Spray can creep along the inside of a drone's hollow arms and reach the electronics in the hub. Design the stopper for the hub end of each arm tube.

The tube's bore is 37 mm. Three insulated leads pass through, placed from the tube's axis: two of 4.5 mm diameter, 5.45 to the left and right and 10 below; and one of 2.5 mm, on the centre line and 8 above. The leads lie still at this point. They are drawn into the tube from the hub, with connectors already on both ends. There is no pressure, only running water, pesticide and vibration, and the leads become warm in flight. It is pushed in by hand from the tube's open end and must come out again for repairs. There are six arms per aircraft, so 1,200 a year.

The bung must press on the tube and on three leads at once, so it is one soft plug with its own hole for each lead. No connector passes these holes, so the bung is threaded on the leads before the connectors at one end are fitted. Silicone stays soft beside warm leads.

It is 37.8 mm across for a 37 mm bore, and 8 mm long. The holes are 4.2 and 2.2 mm at their tight end, 0.3 under the leads. Holes this fine do not cut cleanly through 8 mm sheet with a die or a laser, so the bung is moulded. One degree of draft lets it leave the mould: the outside narrows to 37.5 at the far end, still 0.5 over the bore. The narrow end also starts easily in the tube. Friction alone holds it, so it pulls out for repairs.

CAD program (OpenSCAD, mm):

```openscad
// Loom bung. Pushed into the inner tube's mouth, so that no water reaches the hub along it; drawn unsqueezed.

$fn = 96;

tube_bore = 37;
bung_l = 8;
bung_squeeze = 0.8;
lead_squeeze = 0.3;
xt90_pitch = 10.9;
arm_leads = [[4.5, -xt90_pitch / 2, -10], [4.5, xt90_pitch / 2, -10], [2.5, 0, 8]];  // diameter and place in the tube's mouth of plus, minus and throttle
taper = 1;  // degrees: the bung narrows upwards, its holes widen
eps = 0.01;

module lead_hole(d) {
    slope = tan(taper);
    translate([0, 0, -eps])
        cylinder(h = bung_l + 2 * eps,
                 r1 = d / 2 - eps * slope,
                 r2 = d / 2 + (bung_l + eps) * slope);
}

module bung() {
    r = (tube_bore + bung_squeeze) / 2;
    difference() {
        cylinder(h = bung_l, r1 = r, r2 = r - bung_l * tan(taper));
        for (lead = arm_leads)
            translate([lead[1], lead[2], 0])
                lead_hole(lead[0] - lead_squeeze);
    }
}

bung();
```
